- Job: a pair of these plates holds a PTFE outlet block against the front of a PTFE header, entering from above and below. Four pairs a manifold, 800 plates a year.
- Datum: outlet axis, on the header's front face.
- The block has a flange 31.8 mm square that stands 0.2 mm out of its pocket. In front of it is a waist 25 mm square and 3.3 mm long, which takes both plates.
- A 1.5 mm thick lug on the block fills the open side of the plate nearest the header.
- Four M4 screws, 46 mm apart across and 27.5 mm in height, pass through both plates, tightened to 0.5 N m.
- Liquid at 4.1 bar inside a 26 mm seal pushes the block off.
- PTFE creeps, so the clamping must follow it.
- Cabinet air to 60 °C, possible acid drips.
- Room: a nut turns 23 mm below the axis; the next outlet is 72.4 mm away.

PTFE flanges settle under load, so the clamp has to be springy. Each plate is 1.5 mm stainless 304, laser cut and tumbled. The screws bend the pair by the 0.2 mm the flange stands proud, and two plates fill 3.0 of the 3.3 mm waist.

The pressure load is 0.41 × 531 = 218 N. Each screw gives about 0.5 / (0.2 × 0.004) = 625 N, so the four have ample in hand.

The slot is 25.6 mm wide and open at one end, so the plate slides over the waist sideways; a closed ring could not pass the flange. It overlaps the flange by 3.1 mm on two sides and at its closed end. The second plate, turned half round, presses on the lug to hold the fourth side.

The outline is 55 × 40 mm, which ends 3 mm above the nut. The hole pattern is symmetrical, so the same plate works either way up.

The part in CadQuery (millimetres):

```python
"""Fork plate."""

import cadquery as cq

SCREW_HOLE = 4.5
CUT_PLAY = 0.6
EDGE = 0.5
FORK_T, FORK_H, FORK_W, FORK_SCREWS, SCREW_ROWS = 1.5, 40, 55, 46, 27.5
WAIST = 25
FORK_SLOT = WAIST + CUT_PLAY
width = FORK_W
screws = FORK_SCREWS
corner = EDGE

slot = (
    cq.Workplane("XY")
    .center(0, FORK_H - FORK_SLOT / 2)
    .rect(FORK_SLOT, 2 * FORK_H)
    .extrude(FORK_T)
    .edges("|Z")
    .fillet(corner)
)

plate = (
    cq.Workplane("XY")
    .rect(width, FORK_H)
    .extrude(FORK_T)
    .faces(">Z")
    .workplane(origin=(0, 0, 0))
    .rarray(screws, SCREW_ROWS, 2, 2)
    .hole(SCREW_HOLE)
    .cut(slot)
)

result = plate
```
